- Carries a driven wheel outside a small gearbox.
- Datum: the gearbox's outer face, outward positive.
- Bushes: 6 mm bore from −3.5 to 4.5; 3 mm bore from −22 to −19. A motor lies behind −22.
- Gear at −9.2 to −4.2: 5 mm bore with a flat, 4.2 mm across; it goes on from the rear. A 0.5 mm shim with a 6 mm bore runs between gear and front bush.
- Wheel coupling: 6 mm bore from 6.5 to 20, with two M3 set screws at 10 and 14.7.
- Wheel load 15 N at 25 mm; torque up to 0.98 N·m, with 116 N sideways from the gear's teeth; 367 rpm.
- Pushes and pulls on the wheel must not move the shaft out of place.
- 8,000 a year.

Everything here is round apart from two flats, so the shaft is turned from C45 bar and ground where it runs or presses. Both flats face the same way and are milled in one set-up.

The journals are 5.97 and 2.97 mm, for 0.03 mm of play. The gear seat is 5.015 mm and ends at a shoulder. Behind it the shaft drops to 4.9 mm, so the gear slides freely until the last few millimetres.

Two clip grooves hold the shaft. The outer one, at 4.6 mm, sends a push into the front boss. The inner one, behind the gear, sends a pull through gear and shim into the bush.

Under full torque the inner groove, 4 mm across, is worst: about 57 N at the rear bush × 11.2 mm = 640 N·mm, or 110 MPa. The outer groove carries 40 MPa in torsion. The front flat is 12 mm long and lies under both set screws.

The model, in CadQuery:

```python
"""Output shaft. A push on the wheel goes by the outer clip into the boss; a pull by the inner clip, the gear and the shim into the bush."""

import cadquery as cq

GEARBOX_L = 22
BOSS_H = 4.5
SHAFT_D, SHAFT_OVER_FLAT, SHAFT_OUT, SHAFT_FLAT_L = 6, 5.5, 19.5, 12
REAR_T = 3
REAR_BUSH = (3, 5, 3)
RUN_PLAY = 0.03
END_FLOAT = 0.1
GEAR_PRESS = 0.015
SEAT_D = 5
SEAT_OVER_FLAT = 4.2
SHAFT_WAIST_D = 4.9
SHAFT_CLIP = (5, 11)
GEAR_CLIP = (4, 9)
CLIP_GROOVE_W = 0.75
OUTPUT_W = 5
OUTPUT_Z = -9.2
REAR_Z, ROOM_Z = -GEARBOX_L, REAR_T - GEARBOX_L
SHAFT_END, SHAFT_SHOULDER, CLIP_Z = REAR_Z + 0.3, ROOM_Z + 0.3, BOSS_H + END_FLOAT
GEAR_CLIP_Z = OUTPUT_Z - END_FLOAT - CLIP_GROOVE_W


def turned(points):
    """A half section of (radius, z) points, revolved about z."""
    return cq.Workplane("XZ").polyline(points).close().revolve(360, (0, 0, 0), (0, 1, 0))


def shaft_profile():
    """(radius, z) from the rear journal to the tip."""
    rear, waist, seat, front = (REAR_BUSH[0] - RUN_PLAY) / 2, SHAFT_WAIST_D / 2, (SEAT_D + GEAR_PRESS) / 2, (SHAFT_D - RUN_PLAY) / 2
    return [(rear - 0.3, SHAFT_END), (rear, SHAFT_END + 0.3), (rear, SHAFT_SHOULDER), (waist - 0.3, SHAFT_SHOULDER), (waist, SHAFT_SHOULDER + 0.3),
            (waist, OUTPUT_Z), (seat, OUTPUT_Z + 0.5), (seat, OUTPUT_Z + OUTPUT_W), (front, OUTPUT_Z + OUTPUT_W), (front, SHAFT_OUT - 0.5), (front - 0.5, SHAFT_OUT)]


shaft = turned([(0, SHAFT_END), *shaft_profile(), (0, SHAFT_OUT)])
for (groove, _), z in ((SHAFT_CLIP, CLIP_Z), (GEAR_CLIP, GEAR_CLIP_Z)):
    shaft = shaft.cut(turned([(groove / 2, z), (SHAFT_D, z), (SHAFT_D, z + CLIP_GROOVE_W), (groove / 2, z + CLIP_GROOVE_W)]))

# flat for the set screws
shaft = shaft.cut(
    cq.Workplane("XY", origin=(0, SHAFT_OVER_FLAT, SHAFT_OUT)).rect(SHAFT_D, SHAFT_D).extrude(-SHAFT_FLAT_L)
)
# flat that drives from the gear
shaft = shaft.cut(
    cq.Workplane("XY", origin=(0, SEAT_OVER_FLAT, OUTPUT_Z + OUTPUT_W)).rect(2 * SHAFT_D, SEAT_D).extrude(-GEARBOX_L)
)

result = shaft
```
